- One of four mounts that hang the cradle of a quadcopter's nose camera from a deck, with its floor below the deck and the camera above, and keep rotor shake out of the picture.
- Datum: halfway between the two plates, which are 6 mm apart. The deck above is 2 mm thick, the cradle's floor below 1.5 mm; both have 4.4 mm holes.
- Hanging mass about 20 g on all four. The rotors turn at about 146 Hz in a hover; the camera should ring below 70 Hz.
- Goes in and comes out by hand, without fasteners, and must not drop out in a crash.
- Outdoors, 0 to 40 °C.
- 8,000 a year.

Ringing below 70 Hz with 20 g allows 0.02 x (2π x 70)² = 3,900 N/m in all, or about 1 N/mm for each mount. A solid plug 6 mm long would be far stiffer, so this one is a hollow barrel.

It is pressed in silicone of 30 Shore A, which stays soft in the cold. The wall is about 0.6 mm at the belly and bows out to 6.2 mm across, so it bends as well as stretches. Whether that is soft enough has to be measured on the camera.

Each end is a button: a 4.4 mm neck as long as its plate is thick, 2 mm above and 1.5 below, then a 6.2 mm lip. The lip is 0.9 mm wider than the hole all round and tapers toward its tip, so it pulls through by hand and carries the camera's weight afterwards. Whether it also holds in a crash has to be tried: a stop at 1,000 m/s² pulls with 5 N on each mount, or 0.7 MPa in its neck, and that stretches silicone this soft to about twice its length. A 3.2 mm bore runs through both ends, which lets the lip fold inward and the mould's core come out.

CAD program (CadQuery, mm):

```python
"""Damper."""

import cadquery as cq

DECK_T = 2
SHEET_T = 1.5
DAMPER_D, DAMPER_NECK, DAMPER_LIP = 7, 4.4, 1.2
DAMPER_GAP, DAMPER_WALL = 6, 0.6


def damper_end(way, gap, plate, bore):
    """From a damper's shoulder through the plate above (way 1) or below (-1), and round the lip to its bore."""
    neck, lip, behind = DAMPER_NECK / 2, DAMPER_D / 2 - 0.4, gap / 2 + plate
    return [(r, way * z) for r, z in ((lip, gap / 2), (neck, gap / 2), (neck, behind), (lip, behind), (lip, behind + 0.5), (neck - 0.1, behind + DAMPER_LIP), (bore / 2, behind + DAMPER_LIP))]


bore, belly, root = DAMPER_NECK / 2 - DAMPER_WALL, DAMPER_D / 2 - 0.4, DAMPER_GAP / 2 - DAMPER_WALL
waist = bore + DAMPER_WALL + 0.1
upper = damper_end(1, DAMPER_GAP, DECK_T, 2 * bore)
lower = damper_end(-1, DAMPER_GAP, SHEET_T, 2 * bore)

result = (
    cq.Workplane("XZ")
    .moveTo(waist, root)
    .polyline([(belly, root), *upper, (bore, root)], includeCurrent=True)
    .threePointArc((belly - DAMPER_WALL, 0), (bore, -root))
    .polyline([*reversed(lower), (belly, -root), (waist, -root)], includeCurrent=True)
    .threePointArc((belly, 0), (waist, root))
    .close()
    .revolve(360, (0, 0), (0, 1))
)
```
